The thread trimmer of an embroidery machine needs a still cutting edge under the needle plate, against which a swinging knife shears the threads.

- Datum: needle hole, at plate top. X right, Y rear, Z up.
- Seat: Z -4, X -30 to -21, ahead of Y 27, but cut away from Y -8 to 14 for the spring under the moving knife. The needle plate lies above, underside at Z -3. Its M3 screws pass at (-25.5, -12) and (-25.5, 20).
- Moving knife: top at Z -4.02, pushed up with up to 20 N. It pivots at (-17.5, 42), has an arm 6 mm wide and 49.5 mm long, and swings 32 degrees toward the needle and back.
- Cut at X -10, between Y -8 and 2.
- The moving knife must not snag on its way back.
- Behind Y 27 the room is X -21 to 8, up to Y 50. The moving knife's hub, 10 mm across, stands in it at the pivot, up to Z -3.4.
- The needle passes at (0, 0).
- 150 a year.

Seat and needle plate leave exactly 1 mm, so the knife is 1 mm spring steel, cut by laser and clamped by two of the plate's own screws.

The edge is 10 mm long. A 25 degree bevel is ground on its upper side, so the cutting corner lies on the underside, where the moving knife slides. A 2 mm notch behind the edge lets the grinding wheel run out before it touches the rest of the blade.

The moving knife runs only 0.02 mm below this one. An arm that stood slightly high would strike the blade on its return. So the sheet continues back to Y 34 and lies over part of the arm through its whole swing. The two overlap all the way and close like scissors. The front of this wing slants away from the needle.

The model, in build123d:

```python
"""Fixed knife. Behind its edge it lies over the arm of the moving knife all the way, so that the two close like scissors."""

from math import radians, tan
from build123d import *

REAMER_ROOM = 0.55
NEEDLE_PLATE_T = 3
PITCH = {2: 0.4, 2.5: 0.45, 3: 0.5, 4: 0.7, 5: 0.8, 6: 1, 8: 1.25, 12: 1.75, 16: 1.5}  # M16: fine pitch, as on cable glands
CLEARANCE = {3: 3.4, 4: 4.5, 5: 5.5, 6: 6.6, 8: 9}
SUNK_HEAD = {3: 6.72, 4: 8.96, 5: 11.2}  # ISO 10642


def both(centres):
    """The centres and their mirror images."""
    return [(side * u, v) for side in (-1, 1) for u, v in centres]


def point(axis, level, u, v):
    return {"X": Vector(level, u, v), "Y": Vector(u, level, v), "Z": Vector(u, v, level)}[axis]


def facing(way, origin, turn=0):
    """A place whose own z points along way, such as "-Y"."""
    normal = point(way[1], int(way[0] + "1"), 0, 0)
    return Location(Plane(origin, x_dir=(0, 1, 0) if way[1] == "X" else (1, 0, 0), z_dir=normal)) * Rot(Z=turn)


NEEDLE_PLATE_SCREWS = both([(25.5, -12), (25.5, 20)])


def outline(*corners):
    """A polygon; a third number rounds that corner."""
    with BuildSketch(mode=Mode.PRIVATE) as sketch:
        turning = sum(a[0] * b[1] - b[0] * a[1] for a, b in zip(corners, corners[1:] + corners[:1]))
        Polygon(*[corner[:2] for corner in corners[:: 1 if turning > 0 else -1]], align=None)
        for u, v, *radius in corners:
            if radius and radius[0]:
                fillet(sketch.vertices().sort_by_distance((u, v, 0))[0], radius[0])
    return sketch.sketch


def pad(axis, span, *sketches, mode=Mode.ADD):
    plane = {"X": Plane.YZ, "Y": Plane.XZ, "Z": Plane.XY}[axis]
    faces = [Pos(point(axis, min(span), 0, 0)) * (plane * face) for sketch in sketches for face in sketch.faces()]
    extrude(faces, amount=abs(span[1] - span[0]), dir=point(axis, 1, 0, 0), mode=mode)


def pocket(axis, span, *sketches):
    pad(axis, span, *sketches, mode=Mode.SUBTRACT)


def holes(kind, axis, d, span, centres, sink=0, blind=False):
    """Holes that enter at span[0]. A blind thread or reamed seat stands on a deeper pilot hole; sink is a countersink's diameter."""
    depth, way = abs(span[1] - span[0]), ("+" if span[1] > span[0] else "-") + axis
    pilot_d, pilot_l = (round(d - PITCH[d], 1), 2 * PITCH[d]) if kind == "tap" else (round(d - 0.2, 1), REAMER_ROOM)
    with Locations(*[facing(way, point(axis, span[0], *centre)) for centre in centres]):
        base = (Align.CENTER, Align.CENTER, Align.MIN)
        Cylinder(d / 2, depth, align=base, mode=Mode.SUBTRACT)
        if blind:
            Cylinder(pilot_d / 2, depth + pilot_l, align=base, mode=Mode.SUBTRACT)
        if sink:
            Cone(sink / 2, d / 2, (sink - d) / 2, align=base, mode=Mode.SUBTRACT)


def clear(axis, thread, span, centres, sunk=False):
    holes("drill", axis, CLEARANCE[thread], span, centres, sink=SUNK_HEAD[thread] if sunk else 0)


FIXED_EDGE, KNIFE_BEVEL = [(-10, -8), (-10, 2)], 25

z, (a, b) = -NEEDLE_PLATE_T - 1, FIXED_EDGE
with BuildPart() as part:
    pad("Z", (z, z + 1), outline((-30, -17, 1), (-21, -17, 1), (-21, a[1], 1), a, b, (-14, b[1], 0.5), (-14, b[1] + 2, 0.5), (-10, b[1] + 2, 1), (3, 24, 3), (3, 34, 2),
                                (-20, 34, 1), (-20, 25, 1), (-30, 25, 1)))
    pocket("Y", (a[1] - 1, b[1] + 1), outline((a[0], z), (a[0], z + 2), (a[0] - 2 / tan(radians(KNIFE_BEVEL)), z + 2)))
    clear("Z", 3, (z + 1, z), NEEDLE_PLATE_SCREWS[:2])

result = part.part
```
